The rear bearing fixes a motor's rotor lengthwise, and this part clamps its outer ring. Radii are from the shaft's axis, heights from the bearing's rear face.

The bearing is 28 mm across; its outer ring's face runs from radius 11.5 to 14 and stands 0.6 proud of the cast hub. A circlip turning with the shaft sweeps to radius 9.2. Four M3 threads lie at radius 18, at 0°, 90°, 180° and 270°; each screw pulls about 1 kN.

Neighbours to miss: a plug at 45°, 12.4 wide, from radius 20; a plug at 120°, 5 wide, from radius 20.1; posts 6.9 across at radius 23.5 (150° and 330°) and at radius 25.5 (14°). The encoder begins at height 6.6, its hub (radius 8) at 4.5; the screws' heads need 1.7.

A spring adds 75 N. Dry, hot room; 10,000 a year.

The screws sit outside the hub's seat, and the plugs want the room between them. So the plate is a 36 mm square standing on its tips, with a screw in each. Its sides stay 18 mm from the axis, 2 mm clear of the larger plug. The tips are rounded to 6 mm, which clears the nearest post by about 0.5.

The 24 mm bore covers the bearing's ring by 2 mm and leaves 2.8 round the circlip.

The plate must press on the ring alone and not bend down to the hub. Each screw pulls 4 mm outside the ring: 1,000 x 4 = 4,000 N mm on a section 22.9 wide and 4 thick gives 66 MPa. The weakest section runs through the axis and the middles of two sides, where the bore leaves only 2 x 6 mm. The two screws on one side of it bend it with at least 2 x 4,000 x sin 45° = 5,660 N mm, which gives 177 MPa. That's if the ring bears only beside the screws. If it bears evenly all round, its push on that side acts 8.91 mm from the section and the screws' pull 12.73: 2,000 x (12.73 - 8.91) = 7,640 N mm, which gives 239 MPa. C45 is only sure to hold to about 300, so the plate is 4 mm thick: at 3 mm the same pull would give 314 to 424 MPa. That leaves 0.9 between the screws' heads and the encoder. The bend is a few hundredths, far less than the 0.6 gap.

It's pierced and blanked, then tumbled and zinc plated. The screw holes are drilled, since they're narrower than the plate is thick. The 3.6 mm holes forgive the casting's hole positions.

CAD program (FreeCAD, mm):

```python
"""Bearing retainer."""

import math

import FreeCAD as App
import Part
from FreeCAD import Vector

RETAINER_T, RETAINER_W, RETAINER_R, RETAINER_BORE, RETAINER_CIRCLE, RETAINER_HOLE = 4, 36, 6, 24, 36, 3.6


def polar(r, angle):
    return Vector(r * math.cos(math.radians(angle)), r * math.sin(math.radians(angle)), 0)


EARS = [polar(RETAINER_CIRCLE / 2, 90 * k) for k in range(4)]


def retainer_outline():
    """Corners of the bearing retainer: a square standing on its tips, with a screw in each; the plugs pass its sides."""
    return [polar(RETAINER_W / math.sqrt(2), 90 * k) for k in range(4)]


corners = retainer_outline()
retainer = Part.Face(Part.makePolygon(corners + corners[:1])).extrude(Vector(0, 0, RETAINER_T))
tips = [e for e in retainer.Edges if abs(e.CenterOfMass.z - RETAINER_T / 2) < 1e-4]
retainer = retainer.makeFillet(RETAINER_R, tips)

holes = [Part.makeCylinder(RETAINER_BORE / 2, RETAINER_T + 2, Vector(0, 0, -1))]
for ear in EARS:
    holes.append(Part.makeCylinder(RETAINER_HOLE / 2, RETAINER_T + 2, ear - Vector(0, 0, 1)))

result = retainer.cut(holes)
Part.show(result)
```
